The tray carries two spray tanks, one on each side of a helicopter's narrow frame. Datum: the mast axis, x forward, z = 0 on the tray's top.

- Each tank is 240 mm long and 150 wide, centred at x = −10, y ±130. Loaded, it weighs 8.1 kg. A round sump, 58 mm across and 12 deep, hangs below its middle and can keep it from sliding.
- Two 10 mm straps per tank go down beside its inner wall, y ±54.5, at x = −60 and 40.
- Two frame plates stand on the tray at y ±40 to ±43. Cross bars between them take M4 screws from below at x = −100 and 80, y ±25.
- An autopilot on a 60 × 40 mm pad sits at x = −10, y = 0.

Allow 3 g in a hard landing. Spray drips on it. We make 100 a year.

Each tank overhangs the frame, so the tray is a pair of short cantilevers. A flat sheet would sag. I fold an 18 mm lip down along the front and rear edges, which makes a wide channel from 1.5 mm sheet.

The weak section runs through the cross-bar screws, from which the tray hangs. At 3 g a tank loads it with 3 × 80 × 0.105 = 25 N m; its modulus is about 285 mm³, so the stress is 88 MPa. 5052-H32 takes that and bends without cracking at a 2 mm inside radius.

The tray is 250 by 406 mm, so the tanks' ends bear close to the stiff lips. Holes of 60.5 mm locate the sumps with 1.25 mm of play all round. Windows lighten the rest but leave a 76 mm strip in the middle for the autopilot's pad. All openings are laser-cut before folding, and the tray is anodised.

The model, in build123d:

```python
"""Tank tray."""

import math
from build123d import *

Z = Vector(0, 0, 1)
SIDES = (1, -1)


def sin(degrees):
    return math.sin(math.radians(degrees))


def cos(degrees):
    return math.cos(math.radians(degrees))


CLEAR = {3: 3.4, 4: 4.5, 5: 5.5, 6: 6.6}
BAR_SCREW = 25
TRAY_T, TRAY_ENDS, TRAY_HALF, TRAY_LIP, TRAY_BEND = 1.5, (-138, 112), 203, 18, 2
TRAY_BAR_X = (-100, 80)
TANK_W = 150
TANK_X = -10
TANK_Y = 130
SUMP_D = 58
SUMP_PLAY = 2.5
STRAP_X = 50
STRAP_T = 1


def rounded(points, radii, closed):
    """A wire through points, each corner rounded by its radius."""
    edges, corners = [], []
    for k, (p, r) in enumerate(zip(points, radii)):
        if not r or not closed and k in (0, len(points) - 1):
            corners.append((p, None, p))
            continue
        a, b = (points[k - 1] - p).normalized(), (points[(k + 1) % len(points)] - p).normalized()
        half = a.get_angle(b) / 2
        reach = r * cos(half) / sin(half)
        corners.append((p + a * reach, p + (a + b).normalized() * (r / sin(half) - r), p + b * reach))
    for k, (start, middle, end) in enumerate(corners):
        if middle is not None:
            edges.append(Edge.make_three_point_arc(start, middle, end))
        if (closed or k < len(corners) - 1) and (corners[(k + 1) % len(corners)][0] - end).length > 1e-6:
            edges.append(Edge.make_line(end, corners[(k + 1) % len(corners)][0]))
    return Wire(edges)


def outline(corners, radius=0, plane=Plane.XY):
    """A face from corners (x, y) or (x, y, own radius); it looks along the plane's normal."""
    if sum(a[0] * b[1] - b[0] * a[1] for a, b in zip(corners, [*corners[1:], corners[0]])) < 0:
        corners = corners[::-1]
    return plane * Face(rounded([Vector(c[0], c[1]) for c in corners], [c[2] if len(c) > 2 else radius for c in corners], True))


def window(x0, x1, y0, y1, radius=0, plane=Plane.XY):
    return outline([(x0, y0), (x1, y0), (x1, y1), (x0, y1)], radius, plane)


def drill(d, depth, points, way=Z):
    """Holes from points on a face that looks along way."""
    add([Solid.make_cylinder(d / 2, depth, Plane(Vector(p), z_dir=-way)) for p in points], mode=Mode.SUBTRACT)


STRAP_SLOT_Y = TANK_Y - TANK_W / 2 - STRAP_T / 2
TRAY_WINDOWS = [(-82, -62, 66, 186), (62, 82, 66, 186), (-38, 38, 48, 91), (-38, 38, 169, 190)]  # a tank's ends bear near the lips


def tray_cut_outs():
    """Windows, holes for the tanks' sumps and the strap slots of the tank tray."""
    faces = []
    for s in SIDES:
        faces += [window(TANK_X + x0, TANK_X + x1, s * y0, s * y1, 8) for x0, x1, y0, y1 in TRAY_WINDOWS]
        faces.append(Face(Wire.make_circle((SUMP_D + SUMP_PLAY) / 2, Plane((TANK_X, s * TANK_Y, 0)))))
        faces += [window(TANK_X + x - 6, TANK_X + x + 6, s * (STRAP_SLOT_Y - 1.5), s * (STRAP_SLOT_Y + 1.5), 1) for x in (-STRAP_X, STRAP_X)]
    return faces + [window(-88, -48, -30, 30, 8), window(28, 68, -30, 30, 8)]


TRAY_HOLES = [(x, s * BAR_SCREW) for x in TRAY_BAR_X for s in SIDES]

(rear, front), t, r = TRAY_ENDS, TRAY_T, TRAY_BEND
channel = [(rear, -TRAY_LIP), (rear + t, -TRAY_LIP), (rear + t, -t, r), (front - t, -t, r), (front - t, -TRAY_LIP), (front, -TRAY_LIP),
           (front, 0, r + t), (rear, 0, r + t)]
with BuildPart() as tray:
    extrude(outline(channel, plane=Plane.XZ), TRAY_HALF, both=True)
    extrude(tray_cut_outs(), -t, mode=Mode.SUBTRACT)
    drill(CLEAR[4], t, TRAY_HOLES)

result = tray.part
```
